In the elbow of a hand-moved lifting arm, a 30 mm pin passes through a fork whose lower plate has a 40 mm bore. Taking the underside of the elbow housing as zero, the inner ring of a taper roller bearing ends 7 mm above it, a lip seal for a 40 mm shaft fills those 7 mm, and the fork plate lies from 2 to 14 mm below. This part fills the space round the pin. A locknut under the fork must set the bearings through it without bending the fork, and it passes 9.5 kN sideways from plate to pin. The joint swings 160 degrees each way, slowly. Make 200 a year.

If the nut pressed on the fork plate, it would close the 2 mm gap by bending the plate. So the bush slides through the plate and stands 1 mm proud below it. The nut meets only the bush, which presses on the bearing's inner ring. From there up to the ring, the length is 1 + 14 + 7 = 22 mm.

The outside is 39.96 mm, which slides in the 40 mm bore and is also the running surface for the seal. The bore is 30.02 mm, for an easy fit on the pin. Sideways, 9.5 kN over 40 × 12 mm of plate is 20 MPa, light work for C45, and at hand speed the seal doesn't need a hardened surface.

It is a plain turned ring, blackened against rust. The 0.8 mm chamfers matter: the bush goes in from below, after the fork, and has to enter the seal without cutting its lip.

CAD program (OpenSCAD, mm):

```openscad
// Fork bush. Slides in through the lower fork, so the fork goes on with 2 mm to spare, and the nut clamps the bearings without bending it.
// The underside of the elbow housing lies at z = 392 here, so the bush stands from z = 377 to 399.

$fn = 96;

ELBOW_Z0 = 392;
ELBOW_Z1 = 492;
ELBOW_BEARING = [30, 55, 17, 13, 1];
ELBOW_SEAL_T = 7;
SPACER_D = 40;
ELBOW_SEATS = [ELBOW_Z0 + ELBOW_SEAL_T, ELBOW_Z1 - ELBOW_SEAL_T];
FORK_GAP = 2;
FORK_T = 12;
FORK_Z0 = ELBOW_Z0 - FORK_GAP - FORK_T;
ELBOW_NUT_Z = FORK_Z0 - 1;

// A plain ring, chamfered on all four edges.
module ring(bore, outside, length, edge = 0.3, z = 0) {
    ri = bore / 2;
    ro = outside / 2;
    translate([0, 0, z])
        rotate_extrude()
            polygon([
                [ri + edge, 0],
                [ro - edge, 0],
                [ro, edge],
                [ro, length - edge],
                [ro - edge, length],
                [ri + edge, length],
                [ri, length - edge],
                [ri, edge]
            ]);
}

ring(ELBOW_BEARING[0] + 0.02, SPACER_D - 0.04, ELBOW_SEATS[0] - ELBOW_NUT_Z, 0.8, ELBOW_NUT_Z);
```
